Design the output shaft of a micro servo, which takes torque from the last pinion to the horn and turns the position sensor. Along its axis from the lower bearing's top face, up positive: that bearing (2 mm bore, 2.5 wide) lies below zero; the sensor's D bore, Ø2 with its flat 0.6 from the axis, runs from −3 to −5.6; the upper bearing (5 mm bore) fills 5.9 to 7.9; the horn, 25 teeth on Ø4.9 with an M2.5 screw, sits above 8.5. On a parallel axis 6.0 away are a 10-tooth pinion of module 0.3, shifted 0.35, from 2.05 to 4.1, to be geared down 2.9:1; a Ø2.74 pinion ending at 1.85; and Ø9.27 wheels at 0.15 to 0.75 and 4.1 to 5.3, the upper one with its tooth ends chamfered 0.1 × 45°. All of these can rise by 0.15. Stall is 0.84 N·m with 84 N sideways at 11.8, and we build 10,000 a year.

The two large wheels reach to 1.37 from this axis, so the shaft is necked to Ø2.5 beside them and clears them by 0.12. At the flange's fillet the upper wheel, once it has risen by 0.15, clears by only 0.04, and that thanks to its chamfers: square corners would touch. Stall twists the neck to 16 × 840 / (π × 2.5³) = 274 MPa before bending, which calls for case-hardened 16MnCr5 and R0.5 fillets at the gear and the flange.

Everything is one piece. The spline ends close to the bearing journal, where a hob has no run-out, so the blank is metal injection moulded with its spline, and with the neck, its fillets and the flat left 0.1 full. Neck and fillets are then turned, because the errors of moulding could use up the 0.04 at the upper wheel. The gear's 29 teeth are hobbed afterwards, and the journals and the flat ground.

The gear is 1.7 wide, from 2.1 to 3.8, which keeps 0.25 from the small pinion below and 0.3 from the wheel above; play along the axes leaves at least 0.1 and 0.2 of that. Its teeth are cut 0.03 thin, for backlash after hardening and plating. A Ø5.6 flange stops 0.1 short of the upper bearing, which is the end play. The flat lies at 0.62, so the sensor's bore grips it without play. It is ground because moulding holds such a size only to about 0.03, and the grip is 0.02.

The model, in CadQuery:

```python
"""Output gear, along Z. The lower bearing's top face lies at z = 0.4, so heights here are 0.4 more than those measured from it."""

from math import acos, cos, pi, radians, sin, tan
import cadquery as cq

COVER_H = 7.7
LEAD_IN = 0.3
FINE_LEAD_IN = 0.15
BOSS_H = 1.2
ROOF = 6.2  # top of the flange


class Gear:
    def __init__(self, module, teeth, shift, backlash, pressure_angle=20):
        self.module = module
        self.teeth = teeth
        self.shift = shift
        self.backlash = backlash
        self.pressure_angle = pressure_angle

    @property
    def pitch_d(self):
        return self.module * self.teeth

    @property
    def tip_d(self):
        return self.pitch_d + 2 * self.module * (1 + self.shift)

    @property
    def root_d(self):
        return self.tip_d - 4.5 * self.module


OUTPUT = Gear(0.3, 29, 0.2, 0.03)
END_PLAY, GEAR_FLOAT = 0.1, 0.15  # along the axis: of this shaft; of the gears on the parallel axis
BUSH_TOP = 0.45
WHEEL_A_T = 0.6
OUTPUT_FACE = 1.7
PASSING = GEAR_FLOAT + END_PLAY  # between gears that pass over each other
PROUD = 0.1  # the small pinion stands out below the lower wheel by so much
PINION_A_FACE = 1.1
WHEEL_A_Z = BUSH_TOP + PROUD
PINION_A_Z = WHEEL_A_Z + WHEEL_A_T
UPPER_BEARING, LOWER_BEARING = (5, 8, 2), (2, 5, 2.5)  # MR85ZZ-W2 and MR52ZZ
JOURNAL_PLAY = 0.005
JOURNAL_D, STUB_D = UPPER_BEARING[0] - JOURNAL_PLAY, LOWER_BEARING[0] - JOURNAL_PLAY
LOWER_BOSS_H = 0.4
LOWER_BEARING_Z = LOWER_BOSS_H - LOWER_BEARING[2]
POT_TOP, POT_FLAT = LOWER_BEARING_Z - 0.5, 0.6
STUB_END, FLAT_TOP, FLAT_AT = POT_TOP - 2.3, POT_TOP + END_PLAY, POT_FLAT + 0.02  # the potentiometer's rotor grips the flat
NECK_D, NECK_R = 2.5, 0.5  # stall on a 10 mm horn gives 610 MPa in the neck, and 820 in its case-hardened fillets
OUTPUT_Z = PINION_A_Z + PINION_A_FACE + PASSING
FLANGE_D, FLANGE_T = 5.6, 0.2
GROOVE_D, GROOVE_W = 4, 0.6
SPLINE_D, SPLINE_TEETH, SPLINE_DEPTH = 4.9, 25, 0.25  # micro servo spline, 25T x 4.9
SPLINE_Z, SPLINE_L = COVER_H + BOSS_H, 3.3
TIP = SPLINE_Z + SPLINE_L
HORN_SCREW_D, HORN_SCREW_PITCH, HORN_THREAD_L, HORN_DRILL_L, HORN_SINK_D = 2.5, 0.45, 4, 4.8, 3


def gear_outline(gear):
    """Involute teeth with round roots, one of them on +X; each flank is an arc through three points of the involute."""
    angle = radians(gear.pressure_angle)
    base_r, root_r, tip_r = gear.pitch_d / 2 * cos(angle), gear.root_d / 2, gear.tip_d / 2
    thickness = gear.module * (pi / 2 + 2 * gear.shift * tan(angle)) - gear.backlash
    fillet_r = root_r + gear.module / 4
    foot_r = max(base_r, fillet_r)
    middle_r = 0.55 * foot_r + 0.45 * tip_r

    def flank(r, side, tooth):
        roll = acos(min(base_r / r, 1))
        turn = side * (thickness / gear.pitch_d + tan(angle) - angle - tan(roll) + roll) + 2 * pi * tooth / gear.teeth
        return r * cos(turn), r * sin(turn)

    outline = cq.Workplane("XY").moveTo(*flank(fillet_r, -1, 0))
    for tooth in range(gear.teeth):
        if foot_r > fillet_r:
            outline = outline.lineTo(*flank(foot_r, -1, tooth))
        outline = (
            outline
            .threePointArc(flank(middle_r, -1, tooth), flank(tip_r, -1, tooth))
            .threePointArc(flank(tip_r, 0, tooth), flank(tip_r, 1, tooth))
            .threePointArc(flank(middle_r, 1, tooth), flank(foot_r, 1, tooth))
        )
        if foot_r > fillet_r:
            outline = outline.lineTo(*flank(fillet_r, 1, tooth))
        outline = outline.threePointArc(flank(root_r, 0, tooth + 0.5), flank(fillet_r, -1, tooth + 1))
    return outline.close()


def spline_outline():
    groove_h = SPLINE_DEPTH + 0.05
    return (
        cq.Sketch()
        .circle(SPLINE_D / 2)
        .parray(SPLINE_D / 2 - SPLINE_DEPTH + groove_h / 2, 0, 360, SPLINE_TEETH)
        .trapezoid(0.6, groove_h, 50, angle=90, mode="s")
    )


stub_r, neck_r, journal_r, spline_r = STUB_D / 2, NECK_D / 2, JOURNAL_D / 2, SPLINE_D / 2
gear_top, flange_z, groove_z = OUTPUT_Z + OUTPUT_FACE, ROOF - FLANGE_T, SPLINE_Z - GROOVE_W
shaft = (
    cq.Workplane("XZ")
    .moveTo(0, STUB_END)
    .lineTo(stub_r - LEAD_IN, STUB_END)
    .lineTo(stub_r, STUB_END + LEAD_IN)
    .lineTo(stub_r, LOWER_BOSS_H)
    .lineTo(neck_r, LOWER_BOSS_H)
    .lineTo(neck_r, OUTPUT_Z - NECK_R)
    .tangentArcPoint((neck_r + NECK_R, OUTPUT_Z), relative=False)
    .lineTo(journal_r, OUTPUT_Z)
    .lineTo(journal_r, gear_top)
    .lineTo(neck_r + NECK_R, gear_top)
    .tangentArcPoint((neck_r, gear_top + NECK_R), relative=False)
    .lineTo(neck_r, flange_z - NECK_R)
    .tangentArcPoint((neck_r + NECK_R, flange_z), relative=False)
    .lineTo(FLANGE_D / 2, flange_z)
    .lineTo(FLANGE_D / 2, ROOF)
    .lineTo(journal_r, ROOF)
    .lineTo(journal_r, groove_z - FINE_LEAD_IN)
    .lineTo(journal_r - FINE_LEAD_IN, groove_z)
    .lineTo(GROOVE_D / 2, groove_z)
    .lineTo(GROOVE_D / 2, TIP)
    .lineTo(0, TIP)
    .close()
    .revolve(360, (0, 0, 0), (0, 1, 0))
)
teeth = gear_outline(OUTPUT).extrude(OUTPUT_FACE).translate((0, 0, OUTPUT_Z))
spline = cq.Workplane("XY").placeSketch(spline_outline()).extrude(SPLINE_L).translate((0, 0, SPLINE_Z))
output = shaft.union(teeth).union(spline)

for z, way, size in ((TIP, -1, LEAD_IN), (SPLINE_Z, 1, FINE_LEAD_IN)):
    output = output.cut(
        cq.Workplane("XZ")
        .polyline([(spline_r - size, z), (journal_r, z), (journal_r, z + way * (size + journal_r - spline_r))])
        .close()
        .revolve(360, (0, 0, 0), (0, 1, 0))
    )

flat = (
    cq.Workplane("XZ")
    .polyline([(FLAT_AT - FINE_LEAD_IN, STUB_END), (STUB_D, STUB_END), (STUB_D, FLAT_TOP), (FLAT_AT, FLAT_TOP), (FLAT_AT, STUB_END + FINE_LEAD_IN)])
    .close()
    .extrude(stub_r, both=True)
)
output = output.cut(flat)

# M2.5 for the horn screw
output = (
    output
    .faces(">Z").workplane(origin=(0, 0, TIP))
    .cskHole(HORN_SCREW_D, HORN_SINK_D, 90, depth=HORN_THREAD_L)
    .faces(">Z").workplane(origin=(0, 0, TIP))
    .hole(HORN_SCREW_D - HORN_SCREW_PITCH, HORN_DRILL_L)
)

result = output
```
